Three of these bars form the core on which a cart's garden hose is wound. They also tie the drum's two flanges together. Measure from the drum's axis and from its mid-length.

- Each end joins a radial spoke, a 14 mm steel tube with its axis 150 mm from mid-length. The spokes run on outward past the bar to the rim. The joint is permanent.
- Hose: 18 mm outside, soft. Seven layers must stay inside a rim of 240 mm radius, so the bar may reach at most 110 mm from the axis.
- Load: 15 tight turns press 2.7 kN toward the axis, spread along the bar.
- Wet hose lies on it for months.
- 90,000 a year.

The load is bending over a 300 mm span: 2.7 kN × 0.3 m / 8 = about 100 Nm. A flat strip would fold, so I press a shallow pan from 2 mm S355 sheet, which forms and welds well. I estimate 250 MPa against 355 MPa, still to be tested. Further tight layers add to it.

The pan is about 80 mm wide. Its back is crowned along and across, 103.5 mm from the axis at its highest, so seven layers end at 229.5 mm. The side walls reach down to 80.5 mm and give the section its depth. Two long beads, sunk about 5 mm at mid-length and less toward the ends, stiffen the back, which is in compression. The edges under the hose are rounded to 5 mm.

Each end is forked, 14.3 mm wide, and reaches around the inner half of the spoke. That locates the arm for welding while the spoke runs on to the rim. Powder coat follows on the whole drum.

The model, in FreeCAD:

```python
"""Cross arm."""

import math

import FreeCAD as App
import Part
from FreeCAD import Vector

FIT = 0.3
FLANGE_X = 150
SPOKE_D = 14
SHEET, ARM_END, ARM_HALF, ARM_LIP, ARM_CORNER, CORE_R, CROWN = 2, 151, 40, 80.5, 89, 98.5, 5
BEAD_Y, BEAD_END, BEAD_R, BEAD_UP = 16, 137, 10, 107


def tapered_pan(inset):
    """A block with rounded corners whose walls lean in by 5 degrees."""
    corner_r = 12 - inset
    lean = ARM_HALF * math.tan(math.radians(5))
    x, y = ARM_END + 2 - 12, ARM_HALF + 2 - 12
    low, high = ARM_LIP - 12, ARM_LIP - 12 + ARM_HALF

    foot, head = x + corner_r, x + corner_r - lean
    profile = Part.makePolygon([
        Vector(-foot, -y, low),
        Vector(foot, -y, low),
        Vector(head, -y, high),
        Vector(-head, -y, high),
        Vector(-foot, -y, low),
    ])
    along = Part.Face(profile).extrude(Vector(0, 2 * y, 0))

    foot, head = y + corner_r, y + corner_r - lean
    profile = Part.makePolygon([
        Vector(-x, -foot, low),
        Vector(-x, foot, low),
        Vector(-x, head, high),
        Vector(-x, -head, high),
        Vector(-x, -foot, low),
    ])
    across = Part.Face(profile).extrude(Vector(2 * x, 0, 0))

    corners = []
    for px, py, turn in ((x, y, 0), (-x, y, 90), (-x, -y, 180), (x, -y, 270)):
        centre = Vector(px, py, low)
        corner = Part.makeCone(corner_r, corner_r - lean, ARM_HALF, centre, Vector(0, 0, 1), 90)
        corner.rotate(centre, Vector(0, 0, 1), turn)
        corners.append(corner)
    return along.multiFuse([across] + corners).removeSplitter()


def arm_form(inset):
    """What lies under the cross arm's outer or inner skin: a pan with a crowned back and two sunk beads."""
    sections = []
    side = ARM_HALF + 3 - inset
    for x, top in ((-ARM_END - 14, CORE_R), (0, CORE_R + CROWN), (ARM_END + 14, CORE_R)):
        rise = top - ARM_CORNER
        back_r = ((ARM_HALF + 3) ** 2 + rise**2) / (2 * rise)
        corner = top - back_r + math.sqrt((back_r - inset) ** 2 - side**2)
        right, left = Vector(x, side, corner), Vector(x, -side, corner)
        back = Part.Arc(right, Vector(x, 0, top - inset), left).toShape()
        rest = Part.makePolygon([left, Vector(x, -side, inset), Vector(x, side, inset), right])
        sections.append(Part.Wire([back] + rest.Edges))
    form = Part.makeLoft(sections, True, False).common(tapered_pan(inset))
    crown = max(form.Faces, key=lambda f: f.CenterOfMass.z)
    form = form.makeFillet(5 - inset, crown.Edges)

    bead = BEAD_R + inset
    end = BEAD_END - BEAD_R
    mid = bead * math.sqrt(0.5)
    for y in (-BEAD_Y, BEAD_Y):
        p1 = Vector(-end - bead, y, BEAD_UP)
        p2 = Vector(-end, y, BEAD_UP + bead)
        p3 = Vector(end, y, BEAD_UP + bead)
        p4 = Vector(end + bead, y, BEAD_UP)
        profile = Part.Wire([
            Part.Arc(p1, Vector(-end - mid, y, BEAD_UP + mid), p2).toShape(),
            Part.LineSegment(p2, p3).toShape(),
            Part.Arc(p3, Vector(end + mid, y, BEAD_UP + mid), p4).toShape(),
            Part.LineSegment(p4, p1).toShape(),
        ])
        groove = Part.Face(profile).revolve(Vector(0, y, BEAD_UP), Vector(1, 0, 0), 360)
        form = form.cut(groove)
    rims = [e for f in form.Faces for w in f.Wires if not w.isSame(f.OuterWire) for e in w.Edges]
    return form.makeFillet(4.5 - inset, rims)


def slot(x, length, width):
    """An upright slot along X, centred on x."""
    r = width / 2
    a, b = x - length / 2 + r, x + length / 2 - r
    outline = Part.Wire([
        Part.LineSegment(Vector(a, -r, ARM_LIP), Vector(b, -r, ARM_LIP)).toShape(),
        Part.Arc(Vector(b, -r, ARM_LIP), Vector(b + r, 0, ARM_LIP), Vector(b, r, ARM_LIP)).toShape(),
        Part.LineSegment(Vector(b, r, ARM_LIP), Vector(a, r, ARM_LIP)).toShape(),
        Part.Arc(Vector(a, r, ARM_LIP), Vector(a - r, 0, ARM_LIP), Vector(a, -r, ARM_LIP)).toShape(),
    ])
    return Part.Face(outline).extrude(Vector(0, 0, CORE_R))


blank = Part.makeBox(
    3 * ARM_END, 3 * ARM_HALF, CORE_R, Vector(-1.5 * ARM_END, -1.5 * ARM_HALF, ARM_LIP)
)
for x in (-FLANGE_X - 10, FLANGE_X + 10):  # forks for the spokes
    blank = blank.cut(slot(x, 20 + SPOKE_D, SPOKE_D + FIT))
arm = arm_form(0).common(blank).cut(arm_form(SHEET))

result = arm
Part.show(result)
```
